- A robot's base has a service window at the back, closed by a flat plate that carries the main connector. This piece seals the plate to the base.
- Datum: the floor and the base's middle plane. Plate: 131 wide, from z = 10.5 to 184.5, corners 4, aluminium 6 mm thick.
- Window: 106 wide, from z = 24 to 171, corners 8.
- Six M4 screws, at (±58.5, 20), (±58.5, 175), (0, 17) and (0, 178). A steel distance ring, 6 mm outside and 1 mm high, stands round each.
- The plate comes off for service and goes back on.
- Dust and coolant mist outside, no pressure, 5 to 40 °C. Yearly need: 400.

The distance rings fix the gap at 1 mm, so the seal must fill it with little force over spans of up to 155 mm between screws. I use closed-cell foam, 1.5 mm thick as cut, which is squeezed by a third. It keeps mist out without soaking it up.

The outline is the plate's and the opening is the window's, so the foam bears on all the metal under the plate: 12.5 mm at the sides, and 13.5 above and below. A narrower ring would save almost nothing and be harder to lay straight.

The holes are 6 mm and locate the distance rings. The least foam beside a hole is 3.5 mm, toward the outer edge at the two middle screws. Toward the window it is 4 mm, so the ring needs no widening. A laser cuts the whole shape in one pass, with no tool to pay for.

CAD program (CadQuery, mm):

```python
"""Rear gasket, lying flat on z = 0. Its x runs across the base from the middle plane, and its y is the height above the floor, the brief's z."""

import cadquery as cq

FOAM = 1.5
DISTANCE_RING = {3: (3.2, 5), 4: (4.3, 6)}  # bore and outside


def corners(width, height, centre=(0, 0)):
    return [(centre[0] + a * width / 2, centre[1] + b * height / 2) for a, b in ((-1, -1), (1, -1), (1, 1), (-1, 1))]


REAR_WINDOW = (106, 147, (0, 97.5))
REAR_SCREWS = [*corners(117, 155, REAR_WINDOW[2]), (0, 17), (0, 178)]
REAR_PLATE = (131, 174, 6)


def oblong(width, height, centre=(0, 0), r=5):
    return (
        cq.Workplane("XY", origin=(*centre, 0))
        .rect(width, height)
        .extrude(FOAM)
        .edges("|Z")
        .fillet(r)
    )


outer = oblong(*REAR_PLATE[:2], REAR_WINDOW[2], 4)
inner = oblong(*REAR_WINDOW, 8)
d = 4
screws = cq.Workplane("XY").pushPoints(REAR_SCREWS).circle(DISTANCE_RING[d][1] / 2).extrude(FOAM)

result = outer.cut(inner).cut(screws)
```
